A lapping machine hangs its upper plate from an arm on a single column. This post stands in the frame's rear wall and props the deck under that column.

From the plate axis (x = y = 0) and the floor (z = 0): the column's axis is at x = 623.5, y = 360. The post stands on the rear base rail, whose top is at z = 135, and meets the upper rail's underside at z = 986, at the column's x. Both rails occupy y = 415 to 465. The deck on the upper rail is 24 mm thick and at least 490 mm wide along x, and is welded to a like rail at the front, at y = -465 to -415. A sheet cover behind leaves room to y = 480.

The hanging plate weighs 4.66 kN and acts at the plate axis, so it tips the column mainly toward -x. Column, arm and cylinder add about 1.9 kN.

Air hoses in a 20 mm bundle and signal cables in an 11 mm bundle climb the post's inner face side by side, on lines 55 mm apart. Wet shop; 60 a year.

The post must hold up the column's foot and resist its tipping toward the plate. It is a hollow section of S235, 100 x 50 x 4 mm, sawn to 851 mm, welded between the two rails and painted with the frame.

The 50 mm side matches the rails' width. The 100 mm side lies along x, the way the column mainly tips, where the section is three times as stiff as it would be turned a quarter.

Weight alone gives 6,560 / 1,108 = 6 MPa. If this post took the plate's whole moment along x without help from the rest of the frame, that would add 4,660 x 623.5 / 27,500 = 106 MPa, still well under the yield of S235.

The plate also tips the column toward -y, across the post's weak side. Taken by the post alone, that adds 4,660 x 440 / 18,300 = 112 MPa. All three make 224 MPa, and the arm's own overhang comes on top, so against a yield of 235 MPa the post couldn't hold the column alone. It needs the deck, which reaches across to the front rail and could carry the -y part by itself: with half the plate's weight on that rail, it is bent to 2,330 x 800 / 47,000 = 40 MPa.

The broad face also gives hoses and cables their two lines. At 55 mm apart they would not fit on a 50 mm face.

The model, in OpenSCAD:

```openscad
// Column post. The origin is the middle of its foot, which stands at x = 623.5, y = 440, z = 135 in the machine.

$fn = 96;

TUBE = 50;
TUBE_WALL = 4;
TUBE_R = 6;
RAIL_H = 80;
WIDE_TUBE = 100;
BASE_Z = 55;
HIGH_DECK = 1060;
HIGH_DECK_T = 24;
BASE_TOP = BASE_Z + RAIL_H;
HIGH_TOP = HIGH_DECK - HIGH_DECK_T;

w = WIDE_TUBE;
h = TUBE;
length = HIGH_TOP - TUBE - BASE_TOP;

// A centred rectangle with corners of radius r.
module rounded_rectangle(w, h, r) {
    offset(r = r)
        square([w - 2 * r, h - 2 * r], center = true);
}

// Hollow section along z from 0, w along x.
module box_tube(w, h, length) {
    linear_extrude(height = length)
        difference() {
            rounded_rectangle(w, h, TUBE_R);
            rounded_rectangle(w - 2 * TUBE_WALL, h - 2 * TUBE_WALL, TUBE_R - TUBE_WALL);
        }
}

box_tube(w, h, length);
```
